- Passes a servo motor's torque, 0.96 N m at peak, to a belt pulley through four urethane cushions. Distances are from the motor's flange face, along its shaft.
- Motor: 8 mm shaft with two flats at 90°, 0.5 mm deep, from 3.2 to 20 mm. Its 30 mm pilot ends at 2.5 mm.
- Pulley: a cup, 16.6 mm in bore, with its rim at 3.5 mm and floor at 8.5 mm.
- Cushions: 5 mm thick, 4.5 long, upright on the cup's floor on a 17.5 mm circle, half sunk in the cup's wall. They must not creep out toward the motor.
- The motor is lowered in blind, with the hub already on its shaft.
- Starts and stops all day; 400 a year.

Only 6 mm lie between the motor's pilot and the cup's floor, too little for a clamping hub with a slit. I make a plain disc, 16 mm in diameter and 5.2 mm long, with 0.4 mm free at each end.

Four notches of 4.8 mm grip the cushions. Their edges lie on the disc's round, so their flanks are only 1.35 mm deep, and the lead-in leaves 3.6 mm of length. Each cushion bears on 1.35 x 3.6 mm at a radius of 7 mm: 0.96 / (4 x 0.007) = 34 N, or 7 MPa. The notches stop 0.9 mm short of the motor side, and this closed end shuts the cushions into the cup. They are open toward the pulley, so the hub plugs in from above.

Two M3 set screws bear on the shaft's flats and stand between the notches. The wall gives them just 4 mm of thread, which is why the hub is steel and not aluminium. 11SMnPb30 is turned on a stub that holds the disc while the notches are milled, and is then faced off.

CAD program (build123d, mm):

```python
"""Narrow coupling hub."""

import math
from functools import cache
from build123d import *

LEAD = 0.5  # lead-in chamfer of fits
N_SHAFT = 8
N_HUB_D = 16
N_HUB_L = 5.2
N_NOTCH_L = 4.3
CUSHIONS = 4
CUSHION_CIRCLE = 17.5
CUSHION_SEAT = 4.8


def corners(points):
    """For each corner (u, v, radius): where its rounding starts, its middle and its end, and the radius, negative for a right turn."""
    out = []
    for i, p in enumerate(points):
        here, r = Vector(p[:2]), p[2] if len(p) > 2 else 0
        back, on = ((Vector(points[(i + k) % len(points)][:2]) - here).normalized() for k in (-1, 1))
        half = math.radians(back.get_angle(on)) / 2
        reach = r / math.tan(half)
        middle = here + (back + on).normalized() * (r / math.sin(half) - r) if r else here
        out.append((here + back * reach, middle, here + on * reach, math.copysign(r, on.cross(back).Z)))
    return out


def outline(points):
    """The face inside a polygon with rounded corners."""
    edges, turns = [], corners(points)
    for (start, middle, end, r), after in zip(turns, turns[1:] + turns[:1]):
        if r:
            edges.append(Edge.make_three_point_arc(start, middle, end))
        if (after[0] - end).length > 1e-5:
            edges.append(Edge.make_line(end, after[0]))
    face = Face(Wire(edges))
    return face if face.normal_at().Z > 0 else -face


def turned(points):
    """The solid of a half section (radius, z) about Z."""
    return Solid.revolve(Plane.XZ * outline(points), 360, Axis.Z)


def through(d, deep):
    add(turned([(0, 0), (d / 2, 0), (d / 2, -deep), (0, -deep)]), mode=Mode.SUBTRACT)


def bored(d, deep):
    """A reamed or bored seat with its lead-in."""
    add(turned([(0, 0), (d / 2 + LEAD, 0), (d / 2, -LEAD), (d / 2, -deep), (0, -deep)]), mode=Mode.SUBTRACT)


def facing(way, at):
    """The plane at that coordinate which looks along way. Its u and v are (y, z) across x, (x, z) across y and (x, y) across z; u is reversed on -x and +y, v on -z."""
    normal = Vector({"X": (1, 0, 0), "Y": (0, 1, 0), "Z": (0, 0, 1)}[way[1]])
    u = {"+X": (0, 1, 0), "-X": (0, -1, 0), "+Y": (-1, 0, 0)}.get(way, (1, 0, 0))
    return Plane(origin=normal * at, x_dir=u, z_dir=normal * int(way[0] + "1"))


CUSHION_PLACES = [(at.position.X, at.position.Y) for at in PolarLocations(CUSHION_CIRCLE / 2, CUSHIONS, start_angle=180 / CUSHIONS)]
N_HUB_WAYS = ("+X", "+Y")  # the set screws, on the two flats of the motor's shaft


@cache
def make_narrow_coupling_hub():
    """z = 0 looks at the motor, 2.9 mm from its flange face; there the notches are closed, and keep the cushions in the cup."""
    with BuildPart() as part:
        with BuildSketch():
            Circle(N_HUB_D / 2)
        extrude(amount=N_HUB_L)
        with Locations(facing("-Z", 0)):
            bored(N_SHAFT, N_HUB_L)
        with Locations(facing("+Z", N_HUB_L)), Locations(*CUSHION_PLACES):
            bored(CUSHION_SEAT, N_NOTCH_L)
        with Locations(*[facing(way, N_HUB_D / 2) for way in N_HUB_WAYS]), Locations((0, N_HUB_L / 2)):
            through(3, N_HUB_D / 2)
    return part.part


result = make_narrow_coupling_hub()
```
